On the back of a brake caliper, one part must hold the parking cable's sheath, anchor the lever's return spring and stop the lever at both ends of its swing.

Datum: the lever's axis on the caliper's rear face; x and y in that face, h away from it.

- Caliper: spigot 23 mm in diameter, 8 high; M6 tapped hole at (11, -20); flat seats there and at (12, 22) and (-9.5, -18).
- Sheath: its end fits a 15 mm hole centred at (-49, -19), h 18. It pushes with 600 N towards the lever, along (0.45, 0.89).
- Spring: light, from about (16, -42), h 15, to the lever at (36, 4).
- Lever: back face at h 10. At rest its edge stands at x 18.5, y 28 to 37. After 40° its other arm arrives below y 28, occasionally with 1 kN.

Road salt; 100,000 yearly.

Three jobs at three heights suit one bent plate: 5 mm S355 in a cold-forming grade, pierced, notched and bent in a progressive die, then tumbled. Bend radii equal the thickness. Tumbled steel rusts in road salt, so the bracket is plated with 8 µm of zinc-nickel once the eye is drilled.

The sheath's 600 N acts about 15 mm above the middle of the plate. On a flange 21 mm wide that gives 600 x 15.4 / 87.5 = 106 MPa in the bend, with higher local peaks, against a yield of 355. The eye is drilled after bending, so the bend can't distort it.

The cable also turns the bracket about the spigot with some 21 N m. A 23.2 mm hole on the spigot and one M6 screw 23 mm away take that in shear, about 0.9 kN at the screw.

One tab, 14 mm wide, serves both stops: the lever meets its inner face at rest and its lower edge at full swing. The bend relief beside it is shallow, to keep the neck broad. A 9 mm tab on a neck 7.9 mm wide would yield locally under repeated full pulls. Their 1 kN acts 12.6 mm above the middle of the plate and 12.7 mm to the side of such a neck: bent both ways, it would reach about 590 MPa at one edge, against 355. So the tab runs from y 28 to 42, and the plate behind it reaches out to x -6, up to y 42. The highest nominal stress is then some 275 MPa, from twist at the tab's root.

The model, in CadQuery:

```python
"""Cable bracket. An eye for the cable's sheath, an arm for the spring, and a tab that stops the lever: its horn at rest, its arm at full stroke."""

from math import copysign, cos, radians, sin
import cadquery as cq

SPIGOT_D = 23
SCREW_AT = (11, -20)
SCREW_D = 6
PLATE, BEND_R = 5, 5  # before 8 µm of zinc-nickel
BRACKET_EYE = ((-45, -11.5), 243, 21, [(82, 0)])
BRACKET_ARM = ((8, -33), -33, 9, [(58, 0)])
BRACKET_STOP = ((13.5, 35), 0, 14, [(90, 8), (-25, 0)])
STOP_RELIEF = (11.5, 28, 1)  # a shallow bend relief leaves the tab a broad neck, for the cable's pull at full stroke
BRACKET_HOLES = [(SPIGOT_D + 0.2, (0, 0)), (SCREW_D + 0.4, SCREW_AT)]  # spigot and shank take the cable's torque in shear
EYE_D, EYE_R, EYE_OUT = 15, 13.5, 9


def outline(*corners):
    points = [c[:2] for c in corners]
    face = cq.Sketch().polygon([*points, points[0]])
    for x, y, radius in (c for c in corners if len(c) == 3):
        face.reset().vertices(cq.selectors.NearestToPointSelector((x, y, 0))).fillet(radius)
    return face.reset()


def both(half):
    """Corners on +X, followed by their mirror images."""
    return [*half, *[(-x, *rest) for x, *rest in reversed(half) if x]]


def prism(place, corners):
    return cq.Workplane(cq.Plane(place)).placeSketch(outline(*corners)).extrude(PLATE)


def root_of(flange):
    """The two corners at which a flange leaves its plate, anticlockwise."""
    (x, y), heading, width, _ = flange
    return [(x + side * width / 2 * sin(radians(heading)), y - side * width / 2 * cos(radians(heading))) for side in (1, -1)]


def hinge(angle):
    """The height of a bend's axis."""
    return PLATE + BEND_R if angle > 0 else -BEND_R


def tip_of(flange, bends_done=None):
    """Where a flange goes on after its bends."""
    (x, y), heading, _, bends = flange
    place = cq.Location((x, y, 0), (0, 0, 1), heading - 90)
    for angle, flat in bends[:bends_done]:
        height = hinge(angle)
        place = place * cq.Location((0, 0, height), (1, 0, 0), angle) * cq.Location((0, flat, -height))
    return place


def bent(flange, tip):
    """A flange's bends and flats, and its tip, whose corners are (across, out)."""
    _, _, width, bends = flange
    part = prism(tip_of(flange), [(-width / 2, 0), (width / 2, 0), *tip])
    for n, (angle, flat) in enumerate(bends):
        section = cq.Plane(tip_of(flange, n) * cq.Location((0, 0, 0), (1, 0, 0), 90))
        height = hinge(angle)
        part = part.union(
            cq.Workplane(section)
            .rect(width, PLATE, centered=(True, False))
            .revolve(abs(angle), (0, height), (copysign(1, angle), height))
        )
        if flat:
            part = part.union(prism(tip_of(flange, n + 1), both([(width / 2, -flat), (width / 2, 0)])))
    return part


BRACKET_OUTLINE = [*root_of(BRACKET_EYE), (-31.5, -9, 7), (-15, -20.5, 20), (2, -33.5, 10), *root_of(BRACKET_ARM), (19.5, -25, 6), (19.5, -10, 10),
                   (20.5, 8, 10), (18, 19, 6), STOP_RELIEF, *root_of(BRACKET_STOP), (-6, 42, 5), (-6, 17.8, 3), (-52.5, -5.3, 3)]
BRACKET_FLANGES = [(BRACKET_EYE, both([(EYE_R, 4, 6), (EYE_R, EYE_OUT + EYE_R, EYE_R - 0.1)])),
                   (BRACKET_ARM, [(5.5, 7, 1), (0.8, 7.5, 1), (0.8, 13, 1), (5.5, 13, 1), (5.5, 18, 2), (-4.5, 18, 2)]),
                   (BRACKET_STOP, both([(7, 5.5, 1.5)]))]

part = prism(cq.Location((0, 0, 0)), BRACKET_OUTLINE)
for flange, tip in BRACKET_FLANGES:
    part = part.union(bent(flange, tip))
for d, spot in BRACKET_HOLES:
    part = part.cut(cq.Workplane("XY").pushPoints([spot]).circle(d / 2).extrude(PLATE))
part = part.cut(cq.Workplane(cq.Plane(tip_of(BRACKET_EYE))).center(0, EYE_OUT).circle(EYE_D / 2).extrude(PLATE))

result = part
```
